- Closes a large side port and carries a whole electron-beam evaporator with its services.
- Port: ISO 3669 CF250, outside 305 mm, 32 M8 on a 284 circle, recess 273.1, knife edge 267.5.
- Datum: the axis, x sideways, y up. Services bolt on from the air side:
  - CF40 at (0, 84), (0, −27), (0, −100) and (−82, −20).
  - CF16 at (64, −21), (100, 14) and (62, 26).
  - An M8 earth post at (91, 54).
- Inside, a bracket 90 wide and 20 high, its top at y = −48, is welded to the flange and carries 20 kg centred 250 mm in.
- The unit is lifted in and out by a yoke that grips the rim at both sides and the top.
- Air pressure outside, ultra-high vacuum inside, bakes at 200 °C.
- 16 a year.

Seven service ports on one face would need seven short tubes and flanges. I sink their gasket seats straight into a solid disc instead, which saves length and fourteen welds.

- The disc is 316LN, 305 × 26, turned in a large lathe, then drilled and milled.
- Service threads are blind, 12 deep. Under them 26 − 1.2 − 12 = 12.8 mm stays solid, so no thread leads into the vacuum.
- The closest CF40 pair is 73 apart, and their flanges are 70 across.
- Air pushes with π/4 × 0.2675² × 101,325 = 5.7 kN. As a clamped plate, its holes left out, the disc sees about 2 MPa; the load inside adds 49 N m.
- Three flats, 1.2 deep, on the rim have M6 threads for the lifting yoke.
- Grooves across the seal face admit test gas.

The air side alone is painted, with heat-proof paint. The gasket seats, bores, threads and the earth post's seat are masked and stay bare.

CAD program (FreeCAD, mm):

```python
"""Gun flange."""

import math
import FreeCAD as App
import Part
from FreeCAD import Vector

CF16 = dict(bolts=6, bolt=4, circle=27, recess=21.4, knife=18.3, tube=19, wall=1.5)
CF40 = dict(bolts=6, bolt=6, circle=58.7, recess=48.3, knife=41.9, tube=40, wall=2)
CF250 = dict(od=305, thick=26, bolts=32, hole=8.4, circle=284, recess=273.1, knife=267.5)
KNIFE_TIP, KNIFE_FLOOR, KNIFE_BACK, KNIFE_ANGLE, KNIFE_ROOT = 0.65, 1.2, 0.3, 20, 0.5
LEAK_W, LEAK_DEEP = 2.5, 0.5  # two grooves let the test gas reach the gasket
FLANGE_EDGE = 0.8
TAP_DEPTH = 12  # blind holes under the small flanges
GUN_SHUTTER_AT, HEARTH_AT, HV_AT, WATER_AT, EARTH_AT = (0, 84), (0, -27), (0, -100), (-82, -20), (91, 54)
SWEEP_AT, SPARE_AT, YOKE_FLAT, YOKE_TAP = (64, -21), [(100, 14), (62, 26)], 1.2, 8
EARTH_THREAD = 8
X, Z = Vector(1, 0, 0), Vector(0, 0, 1)


def circle_of(d, count):
    """A bolt circle whose holes straddle the x axis."""
    angles = [math.radians((k + 0.5) * 360 / count) for k in range(count)]
    return [Vector(d / 2 * math.cos(a), d / 2 * math.sin(a), 0) for a in angles]


def bore(d, z0, z1, at=Vector()):
    return Part.makeCylinder(d / 2, z1 - z0, at + Vector(0, 0, z0))


def round_blank(d, thick, edge):
    blank = Part.makeCylinder(d / 2, thick)
    return blank.makeChamfer(edge, [e for e in blank.Edges if isinstance(e.Curve, Part.Circle)])


def knife_room(cf):
    """The gasket recess, sunk toward +z, with a rounded root at its wall."""
    tip, wall = cf["knife"] / 2, cf["recess"] / 2
    slope = math.radians(KNIFE_ANGLE)
    root = KNIFE_TIP + (wall - tip) * math.tan(slope)
    r = KNIFE_ROOT
    t = r / math.tan((math.pi / 2 - slope) / 2)  # from the sharp corner to the arc's ends
    reach = r / math.hypot(r, t)

    arc_start = Vector(wall, 0, root - t)
    arc_mid = Vector(wall - r + r * reach, 0, root - t + t * reach)
    arc_end = Vector(wall - t * math.cos(slope), 0, root - t * math.sin(slope))
    outline = Part.makePolygon([
        arc_end,
        Vector(tip, 0, KNIFE_TIP),
        Vector(tip - KNIFE_BACK, 0, KNIFE_FLOOR),
        Vector(0, 0, KNIFE_FLOOR),
        Vector(0, 0, 0),
        Vector(wall, 0, 0),
        arc_start,
    ])
    arc = Part.Arc(arc_start, arc_mid, arc_end).toShape()
    section = Part.Face(Part.Wire(outline.Edges + [arc]))
    return section.revolve(Vector(), Z, 360)


def cf_disc(cf, edge):
    """A flange with its seal face on z = 0 and its body above."""
    od, thick = cf["od"], cf["thick"]
    disc = round_blank(od, thick, edge)
    disc = disc.cut(Part.makeBox(2 * od, LEAK_W, LEAK_DEEP, Vector(-od, -LEAK_W / 2, 0)))
    disc = disc.cut(knife_room(cf))
    return disc.cut([bore(cf["hole"], 0, thick, p) for p in circle_of(cf["circle"], cf["bolts"])])


def cf_seat(body, cf, at, z):
    """Ports sunk in a plate's upper face at height z, with blind tapped holes."""
    room = knife_room(cf).rotated(Vector(), X, 180)
    for x, y in at:
        centre = Vector(x, y, 0)
        body = body.cut(room.translated(Vector(x, y, z)))
        body = body.cut(bore(clear(cf), 0, z, centre))
        body = body.cut([bore(cf["bolt"], z - TAP_DEPTH, z, centre + p) for p in circle_of(cf["circle"], cf["bolts"])])
    return body


def clear(cf):
    return cf["tube"] - 2 * cf["wall"]


def yoke_flats(body):
    """On the flange's rim, tapped for the lifting yoke."""
    x, z = CF250["od"] / 2 - YOKE_FLAT, CF250["thick"] / 2
    flat = Part.makeBox(5, 60, 40, Vector(x, -30, z - 20))
    tap = Part.makeCylinder(6 / 2, YOKE_TAP, Vector(x - YOKE_TAP, 0, z), X)
    for az in (0, 90, 180):
        body = body.cut(flat.rotated(Vector(), Z, az))
        body = body.cut(tap.rotated(Vector(), Z, az))
    return body


thick = CF250["thick"]
flange = cf_disc(CF250, FLANGE_EDGE)
flange = cf_seat(flange, CF40, [GUN_SHUTTER_AT, HEARTH_AT, HV_AT, WATER_AT], thick)
flange = cf_seat(flange, CF16, [SWEEP_AT, *SPARE_AT], thick)
flange = flange.cut(bore(EARTH_THREAD, thick - TAP_DEPTH, thick, Vector(*EARTH_AT, 0)))
flange = yoke_flats(flange)

result = flange.removeSplitter()
Part.show(result)
```
